Above the top bearing of a pump spindle, two oil jets spray outward. Higher up is clean vacuum. This rotating piece must keep the oil below, together with a fixed roof that fits round it.

Zero is the shaft's shoulder, 19 mm in diameter, on which the piece stands. Above it the shaft is 16.05 mm in diameter. At 10 mm a shim of 16 x 22 mm lies on top, then the rotor. The rotor's nut clamps them all; allow 20 kN. The jets are 3 mm below zero. The oil room round them has a bore of 35 mm. Its roof runs from 3.5 to 9 mm, with a grooved hole of 22.8 mm, and is fitted after your piece.

The shaft turns at 24,000 rpm and can shift sideways by just over 0.1 mm. Quantity: 300 a year, one per pump.

A disc at the bottom and a hub through the roof do the work. The disc is 33 mm in diameter and 2 mm thick. It hides the roof's hole from the jets and flings off oil that creeps up the shaft. It clears the oil room's wall by 1 mm and the roof by 1.5 mm.

The hub is 22 mm in diameter, which leaves 0.4 mm all round in the roof's hole: narrow for oil, yet over three times the shaft's sideways shift. At 10 mm high it carries the shim.

The nut's clamp decides the material. With its 0.5 mm chamfer the bore meets the shoulder only from 17.07 to 19 mm diameter, or 55 mm². At 20 kN that is about 370 MPa, too much for soft 304, so I turn it from 17-4PH. The bore is 16.07 mm, a close slide on the shaft; the clamp makes it turn.

The part in FreeCAD (millimetres):

```python
"""Oil thrower. Its disc screens the roof's grooved hole from the jets, and flings creeping oil back into the oil room"""

import FreeCAD as App
import Part
from FreeCAD import Vector

EDGE = 0.5
SLIDE = 0.02
Z_THROWER = 257.5
Z_HUB = 268
THROWER_D = 33
THROWER_T = 2
THROWER_HUB = 22
SHIM_T = 0.5
HUB_BORE = 16
HUB_TIGHT = 0.05
HUB_SEAT = HUB_BORE + HUB_TIGHT


def rims(piece, *circles):
    """The round edges at these (diameter, height)."""
    return [edge for edge in piece.Edges if isinstance(edge.Curve, Part.Circle) for d, z in circles
            if abs(edge.Curve.Radius - d / 2) < 0.005 and (edge.Curve.Center - Vector(0, 0, z)).Length < 0.005]


height = Z_HUB - SHIM_T - Z_THROWER
disc = Part.makeCylinder(THROWER_D / 2, THROWER_T)
hub = Part.makeCylinder(THROWER_HUB / 2, height)
bore = Part.makeCylinder((HUB_SEAT + SLIDE) / 2, height + 2, Vector(0, 0, -1))

thrower = disc.fuse(hub).cut(bore).removeSplitter()
thrower = thrower.makeChamfer(EDGE, rims(thrower, (HUB_SEAT + SLIDE, 0), (THROWER_D, THROWER_T)))

result = thrower
Part.show(result)
```
